Design the pin on which a dry cabinet's door turns. There is one at the top edge and one at the bottom, and each is put in from inside the door.

- The pin is fixed in the door, in a reamed 8 mm hole through 1 mm of door sheet and a 3 mm plate on its outside.
- It turns in a bronze bush of 8 mm bore. The bush begins 0.1 mm beyond the plate and is 4 mm long.
- Inside the door, other parts begin 6 mm from the axis.
- The next door's hinge is close by: nothing may reach more than 8.5 mm outward from the sheet's inner face.
- The door weighs about 5.5 kg. If it is pushed against its open stop, each pin takes 1,640 N sideways.
- The pin is also the door's earth path, so its surface must stay conductive without upkeep.
- Quantity: 3,600 a year.

Stainless 303 turns easily and needs no coating, so the path from door to bush stays bare metal. The pin is turned complete in one set-up from 10 mm bar and then tumbled. The head keeps the bar's own diameter. It is 1.5 mm thick, bears on the door's sheet from inside, and stops the pin from working outward.

Below the head come two diameters. The seat is 8.04 mm over 4 mm, the thickness of sheet and plate, and is pressed into the 8 mm hole. The journal is 7.94 mm over the next 4.1 mm. It slips through the hole before the seat starts to press, and has 0.06 mm of play in the bush. A 0.3 mm chamfer leads it in.

The shank is 8.1 mm long, which fills the bush and stays inside the 8.5 mm limit.

The side load acts at the bush's middle, 2.1 mm from the plate. 1,640 N x 2.1 mm on a 7.94 mm section (49 mm³) gives about 70 MPa, which is low for this steel.

The model, in build123d:

```python
"""Hinge pin. It is pressed from inside the door through the flange and the pivot plate."""

from build123d import *

T = 1
HINGE_T = 3
PIN = 8
PIN_HEAD = 10
BUSH_FLANGE = 1
END_PLAY = 0.1
UP, DOWN = (Align.CENTER, Align.CENTER, Align.MIN), (Align.CENTER, Align.CENTER, Align.MAX)
PIN_RUN, PIN_SEAT, SEAT_L, JOURNAL_L, HEAD_T, PIN_CHAMFER = PIN - 0.06, PIN + 0.04, T + HINGE_T, BUSH_FLANGE + HINGE_T + END_PLAY, 1.5, 0.3

with BuildPart() as pin:
    Cylinder(PIN_HEAD / 2, HEAD_T, align=UP)
    Cylinder(PIN_SEAT / 2, SEAT_L, align=DOWN)
    Cylinder(PIN_RUN / 2, SEAT_L + JOURNAL_L, align=DOWN)
    chamfer(pin.edges().sort_by(Axis.Z)[0], PIN_CHAMFER)

result = pin.part
```
